Inside the elbow of a manual lifting arm, a vertical 55 mm spindle carries a forearm that swings by hand and loads its bearings with 1.2 kN m of tilt and 1.3 kN of weight. Design the part that holds the two 30211 taper bearings, 55 × 100 × 22.75 mm with cups 18 mm wide, and a 70 × 100 × 10 mm seal at the bottom. It is welded into a 118.4 mm hole in a 12.7 mm floor plate and between two side plates 130 mm apart; hoses pass over it 182 mm above the floor's underside, with a 13 mm bearing nut to fit below them. Production is 120 a year.

Tilt is carried as a pair of side forces, so the bearings belong far apart. Cup shoulders at 35 and 135 mm above the underside give 1.2 kN m / 0.1 m = 12 kN on each, and a 160 mm length leaves room for nut and hoses.

The cups rest against shoulders that face away from each other, which spreads the bearings' effective span further. Between them the bore is 90 mm, a 5 mm step behind each cup. The lower seat runs on down to the underside, so the seal fits the same diameter.

Outside, the 130 mm body meets both side plates for welding and leaves 15 mm of wall round the cups. A 118 mm spigot, as long as the floor is thick, centres it in the plate.

It is turned from thick S355 tube, which welds well. Welding distorts the seats, so both are ground afterwards in one holding, 0.04 mm under the cups' size.

CAD program (build123d, mm):

```python
"""Elbow housing."""

from build123d import *

plate_13 = 12.7
cup_fit = 0.04
elbow_housing_d, elbow_housing_length, elbow_housing_bore, elbow_spigot = 130, 160, 90, 118
elbow_bearing = dict(bore=55, od=100, t=22.75, b=21, cw=18, roller=10.6, n=20, angle=14.931,
    lean=13.149, apex=-154.252, s=170.338)  # 30211
elbow_seat_low = 35
elbow_seat_high = 135


def profile(*corners):
    """Half a section for revolve. A corner is (diameter, z), or (diameter, z, chamfer)."""
    with BuildSketch(Plane.XZ) as half:
        Polygon(*[(d / 2, z) for d, z, *_ in corners], align=None)
        for d, z, *edge in corners:
            if edge:
                chamfer(half.vertices().sort_by_distance((d / 2, z, 0))[0], edge[0])
    return half.sketch


seat, top = elbow_bearing["od"] - cup_fit, elbow_housing_length
with BuildPart() as housing:
    revolve(profile(
        (seat, 0, 1), (elbow_spigot, 0, 1), (elbow_spigot, plate_13), (elbow_housing_d, plate_13), (elbow_housing_d, top, 1), (seat, top, 1),
        (seat, elbow_seat_high), (elbow_housing_bore, elbow_seat_high), (elbow_housing_bore, elbow_seat_low), (seat, elbow_seat_low)), Axis.Z)

result = housing.part
```
